Between a cleaning robot's shells and its hinged lid sits a ring-shaped cover.

Datum: the robot's centreline, where the shells' top plane has height 0; y rear, mm.
- That plane falls 11° rearward. Ten 3.5 tapping screws come up through it, at ±77/−185, ±152/−79, ±154/−20, ±154/125, ±60/220, with y measured along the plane. The shells leave 171 half width.
- The lid's top plane is 71 high at y 0 and falls 7°. The lid is 10 deep, with a half width of 142, and ends at y 147 in its plane.
- Two hinges, 2 N m each, need M5 holes behind it at ±67/163 and ±97/163, with y measured along the lid's top plane.
- A dust chamber inside has a cover of 122 radius about y −52, which is lifted out from above.
- A 20 square handle tube rises at y 177. Its grip, 96 × 27, has its underside at height 60 when stowed; fingers need 25 below it.
- A lock with a 13 hexagon enters from the rear, at height 14.

The two planes differ by 4°, and the lid is narrower than the shells. So the cover is a lofted ring: 169 mm half width at the seam and 143 mm under the lid, with a concave flank between. Injection-moulded PC-ABS, 3 mm thick and painted, forms it in one piece.

Ten bosses stand inside and take the tapping screws from below, so their heads don't show. They are cored up to the wall, because solid ones would leave sink marks in the paint. The opening has 129 mm half width, which lets the chamber's cover out.

Behind the lid the ring closes into a deck for the hinges. A scoop in it, 104 mm wide and 16 mm deep, leaves at least 25 mm under the stowed grip. It is open to the rear, so most spilled water runs out. The handle tube passes through a 22 × 23 mm hole in its floor, and some water drips in through the gap round it. The way for the lock, 18 mm in diameter, lies across the draw and is bored afterwards, which saves a slide.

The part in build123d (millimetres):

```python
"""Shoulder, drawn on the shells' top plane: the origin is the datum, and z stands square to that plane, 11 degrees off the vertical.

SEAM_Z, TOP_Z and LOCK_Z are heights above the floor.
"""

import functools
import math
from build123d import *

NOSE_Y = -52  # centre of the round front
TAIL_X, TAIL_Y = 85, 151  # centres of the rear corners
WALL = 3
SEAM_Z, SEAM_SLOPE = 474, 11
TOP_Z, TOP_SLOPE = 545, 7
SHOULDER_ROWS = [(0, 0), (0.15, 0.3), (0.4, 0.64), (0.7, 0.87), (1, 1)]  # shares of its rise and of its step inward
SHOULDER_R, SHOULDER_TOP_R, MOUTH_R = 169, 143, 129
SHOULDER_BOSS_R, SHOULDER_PILOT = 154, 11
LID_R, LID_H, LID_EDGE = 142, 10, 6
HINGE_X = 82
HINGE_Y = 148
HINGE_PITCH = 30
MAST_Y = 177
MAST_D = 37
HANDLE_W = 20
LOCK_HEX = 6
LOCK_Z = 488
LOCK_SPACER = 9
LOCK_WINDOW = 18
SCOOP_W, SCOOP_L, SCOOP_DEPTH = 104, 90, 16  # in the shoulder; it leaves 25 for fingers under the stowed grip
LOW = (Align.CENTER, Align.CENTER, Align.MIN)
HIGH = (Align.CENTER, Align.CENTER, Align.MAX)
CUT = Mode.SUBTRACT
SIDES = (1, -1)


def sin(angle):
    return math.sin(math.radians(angle))


def cos(angle):
    return math.cos(math.radians(angle))


def tan(angle):
    return math.tan(math.radians(angle))


def level(z):
    return Plane.XY.offset(z)


def facing(origin, normal, x_dir=(1, 0, 0)):
    return Plane(origin=origin, x_dir=x_dir, z_dir=normal)


SEAM = facing((0, 0, SEAM_Z), (0, sin(SEAM_SLOPE), cos(SEAM_SLOPE)))
TOP = facing((0, 0, TOP_Z), (0, sin(TOP_SLOPE), cos(TOP_SLOPE)))


def on_nose(r, angle):
    return (r * sin(angle), NOSE_Y - r * cos(angle))


def mirrored(points):
    return [(s * x, y) for x, y in points for s in SIDES]


def height(plane, y):
    return plane.origin.Z - (y - plane.origin.Y) * plane.z_dir.Y / plane.z_dir.Z


FRONT_BOSSES = [on_nose(SHOULDER_BOSS_R, a) for a in (-80, -30, 30, 80)]
REAR_BOSSES = mirrored([(SHOULDER_BOSS_R, -20), (SHOULDER_BOSS_R, 125), (60, TAIL_Y + SHOULDER_BOSS_R - TAIL_X)])
LID_HINGE_HOLES, DECK_HINGE_HOLES = (mirrored([(HINGE_X + a * HINGE_PITCH / 2, HINGE_Y + b * HINGE_PITCH / 2) for a in SIDES]) for b in (-1, 1))
MAST_REAR = MAST_Y + MAST_D / 2


def outline(r, nose_x=0, nose_y=NOSE_Y, tail_x=TAIL_X, tail_y=TAIL_Y):
    """The plan at half width r: round in front, rounded at the rear corners."""
    nose, tail = r - nose_x, r - tail_x
    with BuildSketch() as plan:
        with BuildLine():
            RadiusArc((-r, nose_y), (-nose_x, nose_y - nose), -nose)
            if nose_x:
                Line((-nose_x, nose_y - nose), (nose_x, nose_y - nose))
            RadiusArc((nose_x, nose_y - nose), (r, nose_y), -nose)
            Line((r, nose_y), (r, tail_y))
            RadiusArc((r, tail_y), (tail_x, tail_y + tail), -tail)
            Line((tail_x, tail_y + tail), (-tail_x, tail_y + tail))
            RadiusArc((-tail_x, tail_y + tail), (-r, tail_y), -tail)
            Line((-r, tail_y), (-r, nose_y))
        make_face()
    return plan.sketch


def top_edges(part, plane):
    return max(part.faces().filter_by(GeomType.PLANE), key=lambda f: f.normal_at().dot(plane.z_dir) * 1000 + plane.to_local_coords(f.center()).Z).edges()


def tapered(plane, width, depth, radius, length, angle):
    """A rounded block that narrows by angle from the plane on."""
    less = 2 * abs(length) * tan(angle)
    with BuildPart() as block:
        with BuildSketch(plane):
            RectangleRounded(width, depth, radius)
        with BuildSketch(plane.offset(length)):
            RectangleRounded(width - less, depth - less, max(radius - less / 2, 0.3))
        loft(ruled=True)
    return block.part


@functools.cache
def cap(inset, foot=-LID_H):
    """The body of the lid and of the deck behind it, on the plane of the top."""
    with BuildPart() as body:
        loft([level(z) * outline(LID_R - inset - (z + LID_H) * tan(8)) for z in (foot, -inset)], ruled=True)
        fillet(top_edges(body, Plane.XY), LID_EDGE - inset)
    return body.part


TOP_ON_SEAM = SEAM.location.inverse() * TOP.location


def rear_deck(inset, foot):
    with BuildPart() as deck:
        add(cap(inset, foot))
        split(bisect_by=facing((0, HINGE_Y + 2 + inset, 0), (0, cos(8), -sin(8))), keep=Keep.TOP)
    return TOP_ON_SEAM * deck.part


def grip_scoop(inset):
    """More by inset all round; it is open to the rear, and drains there."""
    floor = facing((0, HINGE_Y + SCOOP_L / 2, -SCOOP_DEPTH - inset), (0, 0, 1))
    with BuildPart() as scoop:
        add(tapered(floor, SCOOP_W + 2 * inset, SCOOP_L + 2 * inset, 2.5 + inset, 2 * SCOOP_DEPTH, -8))
        fillet(scoop.edges().group_by(Axis.Z)[0], 1.5 + inset)
    return TOP_ON_SEAM * scoop.part


@functools.cache
def collar(inset):
    """The body of the concave shoulder, less inset all round, on the plane of the seam."""
    end, rows = (TOP_ON_SEAM * Pos(0, 0, -LID_H - inset)).position, []
    for rise, step in SHOULDER_ROWS:
        place = Pos(0, end.Y * step, end.Z * rise - (1 - rise) * inset / 6) * Rot((SEAM_SLOPE - TOP_SLOPE) * rise, 0, 0)
        rows.append(place * outline(SHOULDER_R - (SHOULDER_R - SHOULDER_TOP_R) * step - inset * (1.25 - 0.25 * step), nose_x=0.5))
    with BuildPart() as body:
        loft(rows)
        add(rear_deck(inset, -LID_H - inset - 1))
        add(grip_scoop(inset), mode=CUT)
    return body.part


def shoulder_openings():
    with BuildSketch() as mouth:
        add(outline(MOUTH_R))
        split(bisect_by=Plane.XZ.offset(6 - HINGE_Y), keep=Keep.TOP)
        fillet(mouth.vertices().group_by(Axis.Y)[-1], 10)
    with BuildPart() as openings:
        extrude(TOP_ON_SEAM * Pos(0, 0, -LID_H - 2 * WALL) * mouth.sketch, amount=3 * WALL, dir=(0, 0, 1))
        with Locations(SEAM.to_local_coords(Vector(0, MAST_Y, height(TOP.offset(-SCOOP_DEPTH), MAST_Y) - WALL / 2))):
            Box(HANDLE_W + 2, HANDLE_W + 3, 3 * WALL)
        with Locations(*[(TOP_ON_SEAM * Pos(x, y, -WALL / 2)).position for x, y in DECK_HINGE_HOLES]):
            Cylinder(2.8, 2 * WALL)
    return openings.part.solids()


def shoulder_pilots():
    """Each boss is cored up to the wall."""
    with BuildPart() as pilots:
        for at in FRONT_BOSSES + REAR_BOSSES:
            depth = max(SHOULDER_PILOT, *(int(point.Z) for point, normal in collar(WALL).find_intersection_points(Axis((*at, 0), (0, 0, 1)))))
            with Locations(at):
                Cone(1.45, 1.45 - depth * tan(0.6), depth, align=LOW)
    return pilots.part.solids()


def shoulder_moulding():
    with BuildPart() as bosses:
        with Locations(*FRONT_BOSSES, *REAR_BOSSES):
            Cone(3.5, 4.1, 60, align=LOW)
        add(collar(WALL / 2), mode=Mode.INTERSECT)
    with BuildPart() as shoulder:
        add(collar(0))
        add(collar(WALL), mode=CUT)
        add(bosses.part)
        add([*shoulder_pilots(), *shoulder_openings()], mode=CUT)
    return shoulder.part


LOCK_WINDOW_L = 12
LOCK_MOUTH = Plane(SEAM.location.inverse() * facing((0, MAST_REAR + LOCK_SPACER + LOCK_HEX + 2, LOCK_Z), (0, 1, 0)).location)

with BuildPart() as shoulder:
    add(shoulder_moulding())
    with Locations(LOCK_MOUTH):
        Cylinder(LOCK_WINDOW / 2, LOCK_WINDOW_L, align=HIGH, mode=CUT)  # for the handle's lock

result = shoulder.part
```
